A small gear for the shaft of a brushed motor; the same one drives a robot's two wheels and its side brush.
- Shaft: 1.98 mm, plain and round.
- It drives plastic gears of module 0.5 and 20° pressure angle, cut with a profile shift of −0.3. The wheel drive's has 48 teeth at 15 mm centres, the brush drive's 38 teeth at 12.5 mm.
- Mating faces: 3.5 mm wide in the wheel drive, 2.4 mm in the brush drive.
- Speed: about 4,700 rpm in the wheel drive.
- Peak torque: 0.7 N m at the wheel through 57.8:1, so 12 N mm here.
- Three per robot, 900,000 a year.

Both centre distances give the same tooth count: 2 × 15 / 0.5 − 48 = 12, and 2 × 12.5 / 0.5 − 38 = 12. Twelve standard teeth would be undercut. The limit is 17, so a shift of (17 − 12) / 17 = 0.29 is needed, and 0.3 also matches the mating gears.

Free-cutting brass bar suits this quantity. It is turned, reamed and parted, and then the teeth are hobbed. The root is 5.05 mm across, which leaves 1.5 mm of metal round the bore.

The pinion is 4 mm wide, so it covers the wider mating gear with a little to spare.

The 2 mm bore leaves 0.02 mm for retaining compound. At 12 N mm the bond carries 12 N at 1 mm radius over π × 2 × 4 = 25 mm², about 0.5 MPa. A key or flat isn't needed. One end of the bore is chamfered.

CAD program (build123d, mm):

```python
"""Pinion."""

import math
from build123d import *

BACKLASH = 0.12  # of a tooth's thickness, in modules
WHEEL_STAGES = [(0.5, 12, 48), (0.7, 12, 48), (0.8, 13, 47)]  # module, pinion, wheel: 57.8 to 1
SHIFT = 0.3  # profile shift of the small pinions
MOTOR_SHAFT = 2
PINION_W = 4
ADD = Mode.ADD
CUT = Mode.SUBTRACT
FRONT = Plane.XZ


def polar(radius, angle, about=(0, 0)):
    return about[0] + radius * math.cos(math.radians(angle)), about[1] + radius * math.sin(math.radians(angle))


def discs(d, *centres):
    with BuildSketch() as s:
        with Locations(*(centres or [(0, 0)])):
            Circle(d / 2)
    return s.sketch


def outline(*corners):
    """A polygon; a third number rounds that corner."""
    points = [c[:2] for c in corners]
    if sum(a[0] * b[1] - a[1] * b[0] for a, b in zip(points, points[1:] + points[:1])) < 0:
        points.reverse()
    with BuildSketch() as s:
        Polygon(*points, align=None)
        for x, y, r in (c for c in corners if len(c) == 3):
            fillet(s.vertices().sort_by_distance((x, y, 0))[0], r)
    return s.sketch


def teeth(module, count, shift=0.0, phase=0.0):
    """20 degree involute teeth with backlash; the first tooth points along the phase angle."""
    pitch, pressure = module * count / 2, math.radians(20)
    base, tip, root = pitch * math.cos(pressure), pitch + module * (1 + shift), pitch - module * (1.25 - shift)
    involute = lambda a: math.tan(a) - a
    thick = module * (math.pi / 2 + 2 * shift * math.tan(pressure) - BACKLASH)
    half = lambda r: math.degrees(thick / (2 * pitch) + involute(pressure) - involute(math.acos(min(base / r, 1))))
    low = max(root, base) if base - root > 0.2 * module else root
    flank, edges = (low, (low + tip) / 2, tip), []
    for k in range(count):
        middle = phase + 360 * k / count
        for way in (-1, 1):
            edges.append(Edge.make_three_point_arc(*(polar(r, middle + way * half(r)) for r in flank)))
            if low > root:
                edges.append(Edge.make_line(polar(root, middle + way * half(low)), polar(low, middle + way * half(low))))
        edges.append(Edge.make_line(polar(tip, middle - half(tip)), polar(tip, middle + half(tip))))
        edges.append(Edge.make_line(polar(root, middle + half(low)), polar(root, middle + 360 / count - half(low))))
    face = Face(Wire(edges))
    return face if face.normal_at().Z > 0 else -face


def prisms(sketches, start, end, draft=0.0, on=Plane.XY):
    """The sketches drawn out from start to end. They have their size at start; a positive draft thins them toward end."""
    start, end = (-start, -end) if on is FRONT else (start, end)
    way, solids = math.copysign(1, end - start), []
    for sketch in sketches if isinstance(sketches, list) else [sketches]:
        for face in sketch.faces():
            solid = Solid.extrude(face if face.normal_at().Z > 0 else -face, (0, 0, end - start))
            if draft:
                walls = [f for f in solid.faces() if abs(f.normal_at().Z) < 0.5]
                solid = solid.draft(walls, Plane(origin=(0, 0, 0), z_dir=(0, 0, way)), draft)
            solids.append(solid.moved(on.location * Pos(0, 0, start)))
    return solids


def pad(sketches, start, end, draft=0.0, on=Plane.XY, mode=ADD):
    add(prisms(sketches, start, end, draft, on), mode=mode)


def pocket(sketches, start, end, draft=0.0, on=Plane.XY):
    pad(sketches, start, end, draft, on, CUT)


def holes(d, centres, start, end, on=Plane.XY, draft=0.0):
    pocket(discs(d, *centres), start, end, draft, on)


def lathed(profile, centres=((0, 0),), on=Plane.XY):
    """Solids of revolution from a profile of (radius, height)."""
    profile = [(r, -h if on is FRONT else h, *rest) for r, h, *rest in profile]
    solid = Solid.revolve(outline(*profile).faces()[0].moved(Plane.XZ.location), 360, Axis.Z)
    return [solid.moved(on.location * Pos(*c)) for c in centres]


def turned(profile, centres=((0, 0),), on=Plane.XY, mode=ADD):
    add(lathed(profile, centres, on), mode=mode)


stage = WHEEL_STAGES[0]
bore = MOTOR_SHAFT

with BuildPart() as p:
    pad(teeth(*stage[:2], SHIFT), 0, PINION_W)
    holes(bore, [(0, 0)], 0, PINION_W)
    turned([(0, PINION_W), (bore / 2 + 0.15, PINION_W), (0, PINION_W - bore / 2 - 0.15)], mode=CUT)

result = p.part
```
